This is the axle of a load roller at the foot of a folding leg. The roller stands on a warehouse floor and carries up to a third of a pallet; with the goods off centre that is 4.4 kN, with jolts over floor joints.

Everything is symmetrical about the roller's middle:
- Roller: steel core with its own ball bearings, bore 16.02 mm, 70.8 mm long over its hubs.
- Leg: two steel plates, each 9.5 mm thick, inner faces 71.2 mm apart, with reamed 16 mm holes.
- The fork's side bars stand outside, inner faces 112 mm apart, and the leg folds up between them.

A fitter must be able to change a worn roller with hand tools. Dust and some wet are normal. Four a vehicle, 800 a year.

The roller has its own bearings, so the pin need not turn, but jolts will work it in its holes. It is therefore 42CrMo4, turned, hardened and ground to 15.96 mm. That slips through plates and roller by hand, and 0.8 mm chamfers lead it in.

As an upper bound I put the whole load at mid-span, between plate centres 80.7 mm apart: 4,400 × 80.7 / 4 = 89 N m. On a 16 mm section that is 89,000 / 402 = 221 MPa, which this steel bears easily.

A groove of 12 mm diameter outside each plate takes a clip that comes off with a screwdriver. The grooves start 0.1 mm outside the plates, where the pin carries no bending. The pin is 98.2 mm long, so its ends stay 6.9 mm inside the side bars.

CAD program (FreeCAD, mm):

```python
"""Foot pin."""

import FreeCAD as App
import Part
from FreeCAD import Vector

BAR_X = 56
LEG_T = 9.5
ARM_T = 7.5
LINK_PLAY = 1
LEG_PLAY = 0.6
PIN_D = 16
PIN_PLAY = 0.04
BUSH_FLANGE = 0.9
CLIP_T = 1.3
ARM_X = BAR_X - LINK_PLAY - BUSH_FLANGE - ARM_T
LEG_X = ARM_X - BUSH_FLANGE - LEG_PLAY - LEG_T
FOOT_PIN_X = LEG_X + LEG_T + 4


def turned(profile):
    """Revolves (radius, z) about z."""
    points = [Vector(r, 0, z) for r, z in profile]
    face = Part.Face(Part.makePolygon(points + points[:1]))
    return face.revolve(Vector(0, 0, 0), Vector(0, 0, 1), 360)


def pin_profile(d, ends, grooves=(), root=12, width=CLIP_T + 0.2):
    """A pin for a hole of d along z, with lead-ins, and clip grooves that start at the given z (DIN 6799 unless their sizes are given)."""
    r, c, (low, high) = (d - PIN_PLAY) / 2, 0.8, ends
    cuts = [p for z in grooves for p in ((r, z), (root / 2, z), (root / 2, z + width), (r, z + width))]
    return [(0, low), (r - c, low), (r, low + c), *cuts, (r, high - c), (r - c, high), (0, high)]


FOOT_CLIP_X = LEG_X + LEG_T + 0.1


def make_foot_pin():
    return turned(pin_profile(PIN_D, (-FOOT_PIN_X, FOOT_PIN_X), (-FOOT_CLIP_X - CLIP_T - 0.2, FOOT_CLIP_X)))


result = make_foot_pin()
Part.show(result)
```
